This block links a gas inlet, a metering screw, a small solenoid valve and an outlet, under a plate 28 mm above a shelf. Datum is the plate's underside at the centre of four M3 screws, spaced 32 x 16.5 mm, which reach 5 mm below it.

Inlet: M5 elbow seated at x +32 mm, 11 mm down. Outlet: M5 elbow at x −23 mm, 20 mm down. The valve's flange sits on the front, 13 mm ahead of datum, with ports at x +6 mm, 11 mm down (in) and 20 mm down (out). Each port seals with a 3 x 1 mm O-ring. Two M2 screws, x 6 ±7.7 mm and 15.5 mm down, enter 4.5 mm. The metering screw is M3, head 4 mm across, and must be changeable through the inlet. Clean nitrogen at 2 bar; 2,000 a year.

All the gas ways are straight drillings from the outside, with no plugs to leak. One 2.5 mm passage runs in from the right end at 11 mm down, the other from the left at 20 mm down. Each stops 1 mm past the valve's line, where a 2 mm port from the front meets it.

The metering screw sits in the inlet's own bore. Below the M5 thread a 4.2 mm hole goes to 8 mm depth and gives its head a seat, followed by the M3 thread. Taking off the elbow exposes it.

The O-ring seats are 5 mm across and 0.75 mm deep. That squeezes the 1 mm cord by 25%, and the ring fits the seat's wall, which holds it against pressure.

The block is 55 x 26 x 26 mm, 2 mm clear of the shelf. It is milled from 6061 aluminium, which is light and easy to drill and tap, then anodised. At 2 bar its walls are barely loaded.

The part in OpenSCAD (millimetres):

```openscad
/* Valve block. Gas runs from the right end through the jet and the valve to the left end. */

$fn = 96;
eps = 0.01;

foot_h = 28;
low = 8;    // heights of the outlet and of the inlet above the shelf
high = 17;
m5_port = [[5, 5.5], [4.2, 7.5]];  // for M5 push-in fittings
block_pitch = [32, 16.5];
block_left = -23;
block_right = 32;
block_w = 26;
block_h = 26;
block_r = 1;
block_thread = [[3, 6.5], [2.5, 8.5]];
valve_x = 6;
passage_d = 2.5;
jet_seat = 8;
jet_thread = [3, 12.5];
valve_port = 2;
seal_seat = [5, 0.75];
valve_screw_x = 7.7;
valve_thread = [[2, 6], [1.6, 7.5]];
valve_z = (low + high) / 2;
drill_point = 140;

front = -block_w / 2;
inlet_z = high - foot_h;
outlet_z = low - foot_h;

// A stepped hole with a drill's point, down from the origin; steps are [diameter, depth].
module drilled(steps) {
    last = steps[len(steps) - 1];
    tip = last[0] / 2 / tan(drill_point / 2);
    rotate_extrude()
        polygon([
            [0, eps],
            for (i = [0 : len(steps) - 1])
                for (z = [i == 0 ? eps : -steps[i - 1][1], -steps[i][1]])
                    [steps[i][0] / 2, z],
            [0, -last[1] - tip]
        ]);
}

module on_front(x, z) {
    translate([x, front, z]) rotate([90, 0, 0]) children();
}

module body() {
    translate([0, 0, -block_h])
        linear_extrude(block_h)
            offset(r = block_r) offset(delta = -block_r)
                translate([block_left, -block_w / 2])
                    square([block_right - block_left, block_w]);
}

difference() {
    body();

    for (i = [-1, 1], j = [-1, 1])
        translate([i * block_pitch[0] / 2, j * block_pitch[1] / 2, 0])
            drilled(block_thread);

    translate([block_right, 0, inlet_z])
        rotate([0, 90, 0])
            drilled([
                m5_port[0],
                [m5_port[1][0], jet_seat],
                jet_thread,
                [passage_d, block_right - valve_x + 1]
            ]);

    translate([block_left, 0, outlet_z])
        rotate([0, -90, 0]) {
            drilled(m5_port);
            drilled([[passage_d, valve_x - block_left + 1]]);
        }

    for (z = [inlet_z, outlet_z])
        on_front(valve_x, z)
            drilled([seal_seat, [valve_port, block_w / 2]]);

    for (s = [-1, 1])
        on_front(valve_x + s * valve_screw_x, valve_z - foot_h)
            drilled(valve_thread);
}
```
